- Two of these per robot tie the tray columns to the deck; 3,000 a year.
- Datum: the column's inner face (x = 0, inward positive), the deck's top (z = 0) and the column's middle (y = 0).
- Column: 60 mm wide, with M6 threads at y = ±18, z = 37 and 127. Its screws are driven from inside.
- Deck: M6 screws from below at x = 24 and 52, y = ±42. The stiffening under the deck ends at x = 72.
- A plastic well rests on top at z = 153.8, held by M4 screws at x = 5, y = ±44.
- Worst load: a guest leans on the head, 60 N sideways, 910 mm above the deck, all on one post.
- Dry as a rule, with an occasional spill.

A sideways lean of 60 N at 910 mm is 55 N m at the deck, so the post is an angle: an upright leg against the column and a foot along the deck.

Both legs are 10 mm thick. The upright is 110 mm wide, and 97 mm remain beside the lower column holes. There the stress is at most 55,000/1,613 = 34 MPa. The 10 mm also leave room for M4 threads in the top edge, 10 mm deep, for the well.

The foot reaches 64 mm inward, still over the stiffened part of the deck. If the column leans inward, the foot tips about its toe, and the outer pair of screws sees about 630 N each. M6 threads in 10 mm of aluminium hold that easily. An 8 mm radius fills the inside corner.

With no welding, an extruded 6061-T6 angle gives both legs in one piece. It is sawn to 110 mm, then drilled and tapped in a jig.

CAD program (build123d, mm):

```python
"""Column post. The right one, with its foot on z = 0.

Here x runs outward from the robot's middle, so the column's inner face lies at x = 214, not 0.
WAIST_Z, PILLAR_Z, DECK_TOP, POST_TOP and POST_BOLT_ZS are heights above the floor; the deck's top is at 288.
"""

from build123d import *

WALL = 3
SEAM = 0.4
WAIST_Z = 292
PILLAR_Z = 445
CLIP_T = 0.5
WAIST_SPACER = (8, 3.5)
DECK_TOP = WAIST_Z - CLIP_T - WAIST_SPACER[1]
COLUMN_X = 214
COLUMN_HOLE_Y = 18
POST_T, POST_FOOT, POST_L, POST_TOP = 10, 64, 110, PILLAR_Z - SEAM / 2 - WALL
POST_BOLT_ZS, POST_FOOT_HOLES, WELL_SCREW_Y, WELL_THREAD = (325, 415), [(x, y) for x in (162, 190) for y in (-42, 42)], 44, 10
CLEAR = {3: 3.4, 4: 4.5, 5: 5.5, 6: 6.6}
SIDES = (-1, 1)


def rod(foot, way, length, d):
    return Solid.make_cylinder(d / 2, length, Plane(foot, z_dir=way))


WELL_SCREW_X = COLUMN_X - POST_T / 2


def tapped(at, way, d, depth):
    """A blind tapped hole: the thread, and three pitches of core hole beyond it."""
    pitch = {3: 0.5, 4: 0.7, 5: 0.8, 6: 1}[d]
    return [rod(at, way, depth, d), rod(at, way, depth + 3 * pitch, d - pitch)]


height, inner = POST_TOP - DECK_TOP, COLUMN_X - POST_T
with BuildPart() as post:
    with BuildSketch(Plane.XZ) as section:
        Polygon((COLUMN_X - POST_FOOT, 0), (COLUMN_X, 0), (COLUMN_X, height), (inner, height), (inner, POST_T), (COLUMN_X - POST_FOOT, POST_T), align=None)
        root = section.vertices().sort_by_distance((inner, POST_T, 0))[0]
        fillet([v for v in section.vertices() if v != root], 1)
        fillet(section.vertices().sort_by_distance((inner, POST_T, 0))[0], 8)
    extrude(amount=POST_L / 2, both=True)
    holes = [rod((x, y, 0), (0, 0, 1), POST_T, 6) for x, y in POST_FOOT_HOLES]
    holes += [rod((inner, s * COLUMN_HOLE_Y, z - DECK_TOP), (1, 0, 0), POST_T, CLEAR[6]) for s in SIDES for z in POST_BOLT_ZS]
    holes += [h for s in SIDES for h in tapped((WELL_SCREW_X, s * WELL_SCREW_Y, height), (0, 0, -1), 4, WELL_THREAD)]
    add(holes, mode=Mode.SUBTRACT)

result = post.part
```
